Pins and shafts in a packaging robot are held endwise by an M10 screw in each end, and one common washer is wanted for all twelve places. In seven of them a 24 mm pin ends below the face of a plate, by 1 mm in five aluminium ones and by 5 mm in two steel ones. The plate's bore may have a 0.5 mm chamfer, and the washer must bridge the bore and draw the pin's collar home with about 15 kN. In one it holds a ball bearing's inner ring, 25 mm inside and 33.6 mm outside, on a pin that ends 0.6 mm below the ring's face. In the other four it caps a 16 mm shaft that turns in a bronze bush of 20 mm outside diameter, and keeps the shaft from wandering. At 200 robots a year that makes 2,400 washers.

A standard M10 washer is 20 mm across and would drop into the 24 mm bore, so this one is made. At 32 mm outside it overlaps the chamfered bore by about 3 mm all round. That ring is some 280 mm², so 15 kN presses on the aluminium with 53 N/mm². The same 32 mm stays within the bearing's inner ring, and covers the end of the 20 mm bush with room to spare.

The washer works in bending, between a 16 mm screw head and a support that begins at 25 mm. It is therefore 6 mm thick and of quenched and tempered 42CrMo4.

It is turned from bar and parted off. The bore is 10.5 mm with 0.5 mm chamfers, and the rim is broken by 0.3 mm. Both faces are alike, so it can't be fitted wrongly.

CAD program (CadQuery, mm):

```python
"""End washer."""

import cadquery as cq

LEAD = 0.5  # lead-in chamfer of bores, spigots and shafts
COLLAR_D = 32
WASHER_T = 6


def spacer(inside, outside, length):
    return (
        cq.Workplane("XY")
        .circle(outside / 2)
        .extrude(length)
        .edges("%CIRCLE")
        .chamfer(0.3)
        .faces(">Z")
        .workplane(origin=(0, 0, length))
        .hole(inside)
        .edges(cq.selectors.RadiusNthSelector(0))
        .chamfer(LEAD)
    )


result = spacer(10.5, COLLAR_D, WASHER_T)
```
